Rear end cap for an air cylinder, 20,000 a year. It closes a 40 mm bore at up to 8 bar, which is 1,005 N. Datum: rear mounting face and axis; z forward, sides seen from behind. The barrel ends at z 32 and the piston's bumper lands at z 38. Behind z 0 only the bracket's 35 d11 spigot may project, by 4 mm. Four M6 screws on a 38 mm square hold the cap; their 9.7x21 mm heads end at z 0.5. A block sits on top, 26.5 mm up, with a G1/4 port at z 16, 6.5 left, and a 5 mm dowel, 6 deep, at z 10.5, 6.5 right. A 20 mm spear reaches z 6.5 through a 20x26x5 lip seal. The air it traps leaves past an M5x0.5 needle with a 6.9 mm head, set from above at z 24.5, 10.5 right. Splashing water, -10 to 50 °C.

The cap is 6061-T6, sawn from an extruded profile, then turned, milled flat on top and drilled. Casting would waste less metal, but the port thread passes a screw hole with 12.5 − 6.6 − 5 = 0.9 mm between them, and a pore there would leak.

A 39.92 mm spigot, 6 mm long, centres the cap in the barrel. Its groove squeezes a 1.6 mm O-ring to 1.3 mm.

The screw heads sink into 10 mm holes, 21.5 mm deep. That leaves 10.5 mm of metal under each head, which carries 1,005 / 4 = 251 N.

The 22 mm pocket gives air 1 mm all round the spear, and its floor at z 2 stays 4.5 mm clear of the tip. With the rear spigot behind it, the floor is 6 mm thick.

The lip seal sits in a 26 mm groove near the pocket's mouth. Trapped air takes a 1.6 mm hole from the spigot's end to the needle, then a 2 mm seat into the pocket.

CAD program (CadQuery, mm):

```python
"""Rear cap."""

from math import hypot, radians, tan
import cadquery as cq

NY = (0, -1, 0)
PZ = (0, 0, 1)
NZ = (0, 0, -1)

M5F, M5F_CORE = 5, 4.5
G14, G14_CORE = 13.16, 11.8
GROOVE = 2
RECESS = 1.25
LEAD_IN, FLARE = 0.8, 2 * tan(radians(30))  # cone at a mouth that a seal or bush enters: its depth, and its widening a mm
BORE = 40
SQUARE = 38
CAP, CAP_L, CAP_CORE, CAP_RIB = 53, 32, 46, 13
CORNERS = [(x * SQUARE / 2, y * SQUARE / 2) for x, y in ((1, 1), (-1, 1), (-1, -1), (1, -1))]
BOSS = 34.9
REAR_BOSS_L = 4
PORT_X, PORT_Y, PORT_SEAT, PORT_THREAD = 16, -6.5, 20, 12.5  # ISO 1179 G1/4 ports
NEEDLE_X, NEEDLE_Y = 24.5, 10.5
SPIGOT, SPIGOT_END, SPIGOT_RING, SPIGOT_ROOT = 39.92, CAP_L + 6, CAP_L + 3.2, 37.4
POCKET = 22
POCKET_MOUTH = 24
REAR_FLOOR = 2
CUSHION_D, CUSHION_W, CUSHION_Z = 26, 5, SPIGOT_END - 7
BYPASS_UP = 11.5
NEEDLE_BORE = 7
NEEDLE_SUNK = 8.4
SLEEVE = 9.7
SLEEVE_SEAT = 21.5
DOWEL, DOWEL_L, DOWEL_X, DOWEL_Y = 5, 12, 10.5, 6.5  # keeps the block from swivelling on its bolt
SPIGOT_LINE = [(SPIGOT, CAP_L), (SPIGOT, SPIGOT_END - 0.6), (SPIGOT - 0.8, SPIGOT_END)]
POCKET_LINE = [(POCKET_MOUTH, SPIGOT_END), (POCKET_MOUTH, CUSHION_Z + 1), (POCKET, CUSHION_Z + 1)]
BOSS_LINE = [(BOSS - 1.6, -REAR_BOSS_L), (BOSS, 0.8 - REAR_BOSS_L), (BOSS, 0)]


def spin(line, at=(0, 0, 0), way=PZ):
    """Revolves (diameter, z) points, closed to the axis."""
    line = [(0, line[0][1]), *line, (0, line[-1][1])]
    points = list(dict.fromkeys((d / 2, z) for d, z in line))
    x_dir = cq.Vector(1, 0, 0)
    plane = cq.Plane(origin=at, xDir=x_dir, normal=x_dir.cross(cq.Vector(*way)))
    return cq.Workplane(plane).polyline(points).close().revolve(360, (0, 0, 0), (0, 1, 0))


def drill(body, mouths, way, d, depth, point=140):
    """Like holes: their mouths, their way, and size and depth at full diameter."""
    tip = depth + d / 2 * tan(radians(90 - point / 2))
    line = [(d, 0), (d, depth)]
    if point < 180:
        line.append((0, tip))
    for at in mouths:
        body = body.cut(spin(line, at, way))
    return body


def cap_body():
    return (
        cq.Workplane("XY").circle(CAP_CORE / 2).extrude(CAP_L)
        .union(cq.Workplane("XY").pushPoints(CORNERS[2:]).circle((CAP - SQUARE) / 2).extrude(CAP_L))
        .union(cq.Workplane("XY").center(0, SQUARE / 2).slot2D(CAP, CAP - SQUARE).extrude(CAP_L))
        .union(cq.Workplane("XY").rect(CAP, CAP_RIB).extrude(CAP_L))
        .edges("|Z").filter(lambda e: hypot(e.Center().x, e.Center().y) < CAP_CORE / 2 + 0.1)
        .fillet(1.2)
        .edges("|Z").filter(lambda e: abs(e.Center().x) > CAP / 2 - 0.1 and abs(e.Center().y) < CAP_RIB)
        .fillet(0.8)
    )


ring_groove = (
    cq.Workplane("XY", origin=(0, 0, SPIGOT_RING - GROOVE / 2))
    .circle((BORE + 1) / 2).circle(SPIGOT_ROOT / 2).extrude(GROOVE)
)
cushion_groove = cq.Workplane("XY", origin=(0, 0, CUSHION_Z)).circle(CUSHION_D / 2).extrude(CUSHION_W)

rear = (
    cap_body()
    .union(spin(BOSS_LINE))
    .union(spin(SPIGOT_LINE))
    .cut(ring_groove)
    .cut(spin([*POCKET_LINE, (POCKET, REAR_FLOOR)]))
    .cut(cushion_groove)
)

# port G1/4 and its seal recess
port = [(-PORT_Y, CAP / 2, PORT_X)]
rear = drill(rear, port, NY, G14_CORE, 20)
rear = drill(rear, port, NY, G14, RECESS + PORT_THREAD, point=180)
rear = drill(rear, port, NY, PORT_SEAT, RECESS, point=180)

# needle bore, thread and seat
needle = [(-NEEDLE_Y, CAP / 2, NEEDLE_X)]
needle_thread = [(-NEEDLE_Y, CAP / 2 - NEEDLE_SUNK, NEEDLE_X)]
rear = drill(rear, needle, NY, NEEDLE_BORE, NEEDLE_SUNK, point=180)
rear = drill(rear, needle_thread, NY, M5F_CORE, 7.85)
rear = drill(rear, needle_thread, NY, M5F, 5.6, point=180)
rear = drill(rear, needle, NY, 2, 24)

# screw heads and screw holes
corners = [(x, y, 0) for x, y in CORNERS]
rear = drill(rear, corners, PZ, SLEEVE + 0.3, SLEEVE_SEAT, point=180)
rear = drill(rear, corners, PZ, 6.4, CAP_L + 0.5)

# cushion bypass
rear = drill(rear, [(-NEEDLE_Y, BYPASS_UP, SPIGOT_END)], NZ, 1.6, SPIGOT_END - NEEDLE_X, point=118)

rear = rear.cut(spin([(NEEDLE_BORE + FLARE * LEAD_IN, 0), (NEEDLE_BORE, LEAD_IN)], needle[0], NY))

# dowel
rear = drill(rear, [(-DOWEL_Y, CAP / 2, DOWEL_X)], NY, DOWEL + 0.1, DOWEL_L / 2)

result = rear
```
